As a hydraulic knee bends, its rod pushes 2.0 cm³ of oil into a small sprung store, and this piston separates that oil from air. The store is a 12 mm bore, closed at depth 0 and by a vented cap at 62 mm. Oil comes in through a 4 mm hole in the wall, centred 3 mm from the closed end, and must still reach the piston when it is right up there; no seal may pass over that hole. The spring is 11.4 mm outside and 9.4 mm inside, and rests on the cap. Pressure is 1.4 to 2.6 bar. Besides the rod's oil, the travel must allow 7 mm for loss and 8 mm for heat, and end on the cap. For filling, an M3 screw through the vent must be able to pull the piston back. 400 are needed each year.

The rod's oil moves the piston 2030 / 113 = 18 mm, so the whole travel is 18 + 7 + 8 = 33 mm. In 62 mm of bore that leaves a piston 29 mm long.

The load is tiny: 0.26 MPa × 113 mm² = 29 N. Acetal is strong enough, slides easily and can't scratch the bore. It is turned from both ends.

- A 5 mm nose, 3 mm long, holds the piston off the closed end, so part of the inlet stays open.
- The 11.9 mm land carries one O-ring in a groove that starts 7.3 mm from the tip. The inlet ends at 5 mm, so the ring never crosses it.
- An 8 mm stem runs through the spring, and its end meets the cap as the stop. The spring has 0.7 mm of room round the stem but only 0.3 mm to the bore, so it is the bore that guides it. The stem is tapped M3 for the filling screw.

The part in build123d (millimetres):

```python
"""Accumulator piston."""

import math
from collections import namedtuple
from build123d import *

POINT = math.tan(math.radians(20))
Bore = namedtuple("Bore", "at along d depth kind sink pitch thread point", defaults=("drill", 0, 0, 0, POINT))
DOWN = (0, 0, -1)
BLOCK_END = 120
STORE_D = 12
STORE_TOP = 53
STORE_END = BLOCK_END
STORE_STROKE = 33
STORE_CAP_L = 5
STORE_NOSE = 3
STORE_PISTON_L = 8
GROOVE_W = 2.4
GROOVE_DEPTH = 1.5
STORE_GROOVE = STORE_NOSE + 4.3


def rounded(corners, plane=Plane.XY):
    """A polygon of (x, y, corner radius)."""
    with BuildSketch() as sketch:
        Polygon(*(c[:2] for c in corners), align=None)
        for x, y, radius in corners:
            if radius:
                fillet(sketch.vertices().sort_by_distance((x, y, 0))[0], radius)
    face = sketch.face()
    return plane * (face if face.normal_at().Z > 0 else -face)


def level(z):
    return Plane.XY.offset(z)


def half_section(profile, bore=()):
    """The half section of a turned piece from its outside and its bore, both as (diameter, z) from the lower end."""
    inside = bore or ((0, profile[0][1]), (0, profile[-1][1]))
    return rounded([(d / 2, z, 0) for d, z in (*profile, *reversed(inside))], Plane.XZ)


def drill(bores):
    """Cuts the holes in the piece that is being built. Threads are plain, at the major diameter."""
    for b in bores:
        core = b.d - b.pitch
        wall = [(b.d, 0), (b.d, b.thread), (core, b.thread), (core, b.depth)] if b.kind == "tap" else [(b.d, 0), (b.d, b.depth)]
        if b.sink:
            wall[:1] = [(b.sink, 0), (b.d, (b.sink - b.d) / 2)]
        tip = b.depth + (0 if b.kind == "flat" or core > 20 else core / 2 * b.point)
        plane = Plane(origin=b.at, z_dir=b.along)
        revolve(plane * half_section(wall, ((0, 0), (0, tip))), Axis(b.at, b.along), mode=Mode.SUBTRACT)


def grooved(d, z, depth=GROOVE_DEPTH, width=GROOVE_W, play=0):
    """A groove from z in a turned profile; a negative depth in a bore."""
    return (d - play, z), (d - 2 * depth, z), (d - 2 * depth, z + width), (d - play, z + width)


def turned(profile, bore=(), bores=(), hexagon=None):
    """A piece turned about Z, with further holes and a hexagon socket (across flats, from z, to z)."""
    with BuildPart() as part:
        revolve(half_section(profile, bore), Axis.Z)
        drill(bores)
        if hexagon:
            with BuildSketch(level(hexagon[1])):
                RegularPolygon(hexagon[0] / 2, 6, major_radius=False)
            extrude(amount=hexagon[2] - hexagon[1], mode=Mode.SUBTRACT)
    return part.part


Turned = namedtuple("Turned", "profile bore bores threads hexagon", defaults=((), (), (), None))
STORE_FLOOR = STORE_END - STORE_CAP_L
STORE_GUIDE = STORE_FLOOR - STORE_TOP - STORE_STROKE
STORE_PISTON = Turned(((4, 0), (5, 0.5), (5, STORE_NOSE), (STORE_D - 0.9, STORE_NOSE), (STORE_D - 0.1, STORE_NOSE + 0.4), *grooved(STORE_D, STORE_GROOVE, play=0.1),
                       (STORE_D - 0.1, STORE_NOSE + STORE_PISTON_L), (8, STORE_NOSE + STORE_PISTON_L), (8, STORE_GUIDE - 0.5), (7, STORE_GUIDE)),
                      bores=(Bore((0, 0, STORE_GUIDE), DOWN, 3, 9, "tap", 0, 0.5, 7.5),))
sizes = STORE_PISTON

result = turned(sizes.profile, sizes.bore, sizes.bores, sizes.hexagon)
```
